The front end of an outer-rotor motor joins shaft, magnet ring and wheel, and passes 0.075 N m plus a 50 N sideways pull at 25.3 mm radius, or a kerb's 150 N square to the axis at 10.5 mm height. Heights are from the motor's rear face. The front bearing's inner ring, 7.6 mm outside with its shield starting at 8 mm, ends at 11.5 mm and is clamped against this part. The shaft has a 5.52 mm press seat from 12.3 to 16.5 mm, then a 6.5 mm head 1 mm high. A steel ring, 34.5 mm outside and 32.3 mm bore, ends at 11.6 mm; inside it fourteen magnets 5.6 mm wide and 1.8 mm thick end at 10.3 mm. The fixed bearing tube, 15 mm across, also ends at 11.5 mm; coils reach 11.05 mm. The wheel's hub, 2.5 mm thick with a 9.15 mm centre hole, sits at 15 mm on four M2.5 screws that reach back to 12 mm on a 16 mm circle. Its web curves back to 12.6 mm height at 17.4 mm radius. We build 5,000 a year.

I turn it from 6061 bar, with pilot, bore and spigot in one chucking, so that wheel, shaft and magnet ring share an axis. Aluminium keeps the rotor light and takes threads.

The floor is at 12 mm, 0.5 mm clear of the fixed tube, which leaves 3 mm of metal for the M2.5 threads. A 7 mm boss reaches back to 11.5 mm and touches only the bearing's inner ring. The bore is reamed to 5.5 mm for a 0.02 mm press, and a counterbore sinks the shaft's head, so the clamping pull lands on a shoulder and doesn't rely on the press.

At the edge a 32.26 mm spigot centres the steel ring for gluing. Its lip has fourteen notches, 5.7 mm wide and 0.9 mm deep, which space the magnets and take their torque. Outside, the face slopes back under the wheel's web. The 9 mm pilot stands 2.5 mm high, flush with the hub that it centres.

The part in CadQuery (millimetres):

```python
"""Rotor cap."""

import cadquery as cq

LEAD_IN = 0.3
GLUE_PLAY = 0.04  # on the diameter of a glued seat
THREAD_D = 2.5
THREAD_SINK = 0.2
MOTOR_D, MOTOR_L = 34.5, 15
HUB_PCD = 16
HUB_COUNT = 4
PILOT_D = 9
PILOT_H = 2.5
BEARING_W = 4
ABUTMENT_D = 7  # of the boss, which touches only the bearing's inner ring
SPACER_L = 3.5
FRONT_BEARING_Z = BEARING_W + SPACER_L  # from the motor's rear face, with which the rear bearing is flush
TUBE_TOP = FRONT_BEARING_Z + BEARING_W
YOKE_TOP = 11.6
YOKE_BORE = 32.3
POLE_COUNT = 14
MAGNET_W, MAGNET_L, MAGNET_Z = 5.6, 5, 5.3
CAP_EDGE_Z, CAP_FACE_D = 12.4, 21.6
CAP_FLOOR_Z, CAP_LIP_Z, CAP_LIP_BORE = 12, 9.4, 30
NOTCH_W = MAGNET_W + 0.1  # the lip's notches space the magnets and take their torque
CAP_BORE = 5.5
SHAFT_HEAD_H = 1
HEAD_BORE_D = 6.7
SHAFT_TOP = MOTOR_L + PILOT_H


def circle_at(part, d, z):
    """The circular edges of that diameter at that height."""
    return [e for e in part.edges("%CIRCLE").vals() if abs(e.radius() - d / 2) < 1e-4 and abs(e.Center().z - z) < 1e-4]


spigot_d, seat_z = YOKE_BORE - GLUE_PLAY, MAGNET_Z + MAGNET_L
cap = (
    cq.Workplane("XZ")
    .polyline([
        (0, TUBE_TOP), (ABUTMENT_D / 2, TUBE_TOP), (ABUTMENT_D / 2, CAP_FLOOR_Z), (CAP_LIP_BORE / 2, CAP_FLOOR_Z),
        (CAP_LIP_BORE / 2, CAP_LIP_Z), (spigot_d / 2, CAP_LIP_Z), (spigot_d / 2, YOKE_TOP), (MOTOR_D / 2, YOKE_TOP),
        (MOTOR_D / 2, CAP_EDGE_Z), (CAP_FACE_D / 2, MOTOR_L), (PILOT_D / 2, MOTOR_L), (PILOT_D / 2, SHAFT_TOP), (0, SHAFT_TOP),
    ])
    .close()
    .revolve(360, (0, 0, 0), (0, 1, 0))
    .faces(">Z")
    .workplane(origin=(0, 0, SHAFT_TOP))
    .cboreHole(CAP_BORE, HEAD_BORE_D, SHAFT_HEAD_H)
    .polarArray(HUB_PCD / 2, 0, 360, HUB_COUNT)
    .hole(THREAD_D)
)
cap = cap.newObject(
    circle_at(cap, PILOT_D, SHAFT_TOP) + circle_at(cap, spigot_d, CAP_LIP_Z) + circle_at(cap, CAP_BORE, SHAFT_TOP - SHAFT_HEAD_H)
).chamfer(LEAD_IN)
cap = cap.newObject(circle_at(cap, THREAD_D, MOTOR_L)).chamfer(THREAD_SINK)

notches = (
    cq.Workplane("XY", origin=(0, 0, CAP_LIP_Z))
    .polarArray(CAP_LIP_BORE / 2, 0, 360, POLE_COUNT)
    .rect(MOTOR_D - CAP_LIP_BORE, NOTCH_W)
    .extrude(seat_z - CAP_LIP_Z)
)

result = cap.cut(notches)
```
